A servo's lead leaves the back of its case, where a sleeve or a hand could catch it. We need a cover that leads it round the case and lets it go down behind. Two per exoskeleton, 40 a year.

Take x from the finger linkage's plane outward, y from the servo's output axis toward the wrist, and z from the cradle's seat, in mm. The case's back is at x 33.6 and its rear side at y 9.8. The lead is three cores of 1.1 mm, one above the other, leaving at y −2, z 29; each core needs a bend radius of at least 3.4. The holder round the case ends at x 22.8, and its rear face is at y 12. Behind that, it offers a ledge at z 22, from x 17 to 22.8 and y 12 to 17.6, with an M2 thread at (19.9, 14.3). The only loads are knocks and a tug on the lead.

The cover is a curved hood, open below, so it drops over a lead that already hangs from the servo. Sintered PA12 gives the curve and the hollow in one piece.

Its wall is 1.4 mm and its roof 3 mm. The outside reaches x 39.8, which leaves 39.8 − 1.4 − 33.6 = 4.8 mm behind the case for the 1.1 mm cores. The inner corner where the lead turns toward the holder has a radius of 6.6 mm, well above the 3.4 mm that the cores need. The hood spans z 22 to 35.5, so all three cores at z 29 lie inside. Cut-outs clear the case and the holder's end by 0.2 mm. At the holder's rear face, y 12, there is no gap: the cover bears on it, which keeps it from turning on its one screw. If sintering leaves either face proud, file the cover's until the screw enters freely.

One M2 screw holds it on the ledge. The screw's head sinks into a 4.4 mm well, with 6.2 mm of nylon below to clamp. If the cover's inner side (`guard_in`) were flush with the ledge, at x 17, the wall beside the well would thin to 0.6 mm, too little for sintered PA12 that takes knocks. So the inner side is at x 16.2, which leaves 1.1 mm there, up to where the top edge's round begins; it overhangs the ledge by 0.8 mm. The top edge has a 3.2 mm round, because hands brush past it.

The part in build123d (millimetres):

```python
"""Guard right. A hood, open below, over the lead from the back of the servo; y runs from the output axis."""

import math
from build123d import *

m2_clear = 2.2
m2_well = 4.4
wall = 2
play = 0.2
servo_w = 19.6
servo_h = 23
servo_nose = servo_w / 2
servo_face = 10.6
sleeve_end = 22.8
guard_low, guard_top, guard_in, guard_out, guard_front, guard_back = 22, 35.5, 16.2, 39.8, -6, 16.6  # the inner side overhangs the ledge by 0.8, for the wall beside the screw's well
guard_wall, guard_roof, guard_screw, guard_grip = 1.4, 3, (19.9, 14.3), 6.2


def lean(length, angle):
    """A step of that length, turned by angle from Y toward -X."""
    return Vector(0, length).rotate(Axis.Z, angle)


def runs(wheels):
    """The straight runs of a band over wheels (centre, radius); a negative radius turns to the right."""
    result = []
    for (a, ra), (b, rb) in zip(wheels, wheels[1:]):
        span = Vector(b) - Vector(a)
        course = math.degrees(math.atan2(span.Y, span.X) - math.asin((rb - ra) / span.length))
        result.append((Vector(a) - lean(ra, course), Vector(b) - lean(rb, course), course))
    return result


def wrap(before, after, radius):
    """How far a band turns on a wheel between two headings."""
    return (after - before) % 360 if radius > 0 else -((before - after) % 360)


def trace(wheels):
    """Lines and arcs of a band over wheels."""
    straight = runs(wheels)
    edges = [Edge.make_line(p, q) for p, q, _ in straight]
    for (centre, radius), (_, p, before), (q, _, after) in zip(wheels[1:], straight, straight[1:]):
        if radius:
            edges.append(Edge.make_three_point_arc(p, Vector(centre) - lean(radius, before + wrap(before, after, radius) / 2), q))
    return edges


def outline(*wheels):
    """The face inside a band that runs anticlockwise round the wheels."""
    return Face(Wire(trace([*wheels, *wheels[:2]])[1:]))


def slab(xs, ys, zs):
    """A block between two values on each axis."""
    return Solid.make_box(xs[1] - xs[0], ys[1] - ys[0], zs[1] - zs[0], Plane((xs[0], ys[0], zs[0])))


back, side, front = servo_face + servo_h + play, servo_nose + play, guard_front
nose, heel_centre = (guard_out - 4.5, front + 4.5), (guard_out - 8, guard_back - 7)
with BuildPart() as guard:
    with BuildSketch(Plane.XY.offset(guard_low)):
        add(outline(((guard_in + 4, front + 4), 4), (nose, 4.5), (heel_centre, 8), ((guard_in + 3.6, guard_back - 2.6), 3.6)))
    extrude(amount=guard_top - guard_low)
    fillet(guard.edges().group_by(Axis.Z)[-1], 3.2)
    chamfer(guard.edges().group_by(Axis.Z)[0], 0.5)
    with BuildSketch(Plane.XY.offset(guard_low)):
        add(outline(
            ((back - 5, front + guard_wall), 0),
            (nose, 4.5 - guard_wall),
            (heel_centre, 8 - guard_wall),
            ((sleeve_end + 1, guard_back + 1 - guard_wall), 0),
            ((sleeve_end + 1, 0), 0),
        ))
    extrude(amount=guard_top - guard_low - guard_roof, mode=Mode.SUBTRACT)
    add(slab((0, back), (-10, side), (0, 40)), mode=Mode.SUBTRACT)
    add(slab((0, sleeve_end + play), (-10, side + wall), (0, 40)), mode=Mode.SUBTRACT)
    with Locations((*guard_screw, guard_top)):
        CounterBoreHole(m2_clear / 2, m2_well / 2, guard_top - guard_low - guard_grip)
        Box(m2_well, m2_well, guard_top - guard_low - guard_grip, align=(Align.CENTER, Align.MAX, Align.MAX), mode=Mode.SUBTRACT)

result = guard.part
```
